A sheet-metal holder stands on its front end in a solvent tank with ten quartz rods, 1.0 mm thick and 152 mm long, and a cover at each end must keep them from falling out. Measured from the holder's centre, the rods lie at x = -44 mm and every 8 mm to the right, and can slide between 76.5 mm in front and 80 mm behind; slid fully back, their front ends must come free so that they lift out. Each cover is welded onto a stainless bar 114 mm wide that runs from 65 to 82 mm from the centre, and 80 covers are needed a year.

The sliding room sets where the roof begins. Slid forward, a rod lies from -76.5 to 75.5 mm; slid back, from -72 to 80 mm. A roof that starts 73 mm from the centre covers 3.5 mm of the front end and 2.5 mm of the rear end in use, and frees the front end by 1 mm for loading.

Up to that line each rod has an open slot 1.6 mm wide, 0.3 mm clear on each side. Its mouth widens to 3.5 mm over the first 4 mm, so a rod held in the fingers finds its way in.

The strip has the bar's outline, 114 × 17 mm. Turned over, the same piece serves the other end, since its slots keep their places across the width.

It is laser cut from 0.7 mm 304 sheet, which spot welds to the bar without glue.

CAD program (build123d, mm):

```python
"""Cover strip."""

from build123d import *

UP = (0, 0, 1)
SIDES = (-1, 1)
STATION = 8
ROD_SLOT = 1.6
SLOTS = [-44 + STATION * k for k in range(10)]
HOLDER_L = 164
HOLDER_T = 0.7
LOCATORS = [(44, side * 70) for side in SIDES]
LOCATOR_SLOT = 1.5
ROOF_Y = 73
COMB_W = 114
WINDOW_W = 108
WINDOW_L = 130
MOUTH_W, MOUTH_L = 3.5, 4


def holder_openings(slot, ends, mouths=False, pin_hole=None):
    """The window, a slot for each rod between these ends, and the hole and slot for the pins."""
    mouth = [(ROD_SLOT / 2, -WINDOW_L / 2 - MOUTH_L), (MOUTH_W / 2, -WINDOW_L / 2), (MOUTH_W / 2, WINDOW_L / 2), (ROD_SLOT / 2, WINDOW_L / 2 + MOUTH_L)]
    with BuildSketch() as openings:
        RectangleRounded(WINDOW_W, WINDOW_L, 1)
        with Locations([(x, sum(ends) / 2) for x in SLOTS]):
            Rectangle(slot, ends[1] - ends[0])
        if mouths:
            with Locations([(x, 0) for x in SLOTS]):
                Polygon(*mouth, *((-x, -y) for x, y in mouth), align=None)
        if pin_hole:
            with Locations(LOCATORS[0]):
                Circle(pin_hole / 2)
            with Locations(LOCATORS[1]):
                SlotCenterToCenter(LOCATOR_SLOT, pin_hole, rotation=90)
    return openings.sketch


thickness = HOLDER_T
slot = ROD_SLOT
ends = (-ROOF_Y, ROOF_Y)

openings = holder_openings(slot, ends, True)
with BuildPart() as part:
    with BuildSketch():
        with Locations((0, (HOLDER_L + WINDOW_L) / 4)):
            RectangleRounded(COMB_W, (HOLDER_L - WINDOW_L) / 2, 1)
    extrude(amount=thickness)
    extrude(openings, amount=thickness, dir=UP, mode=Mode.SUBTRACT)

result = part.part
```
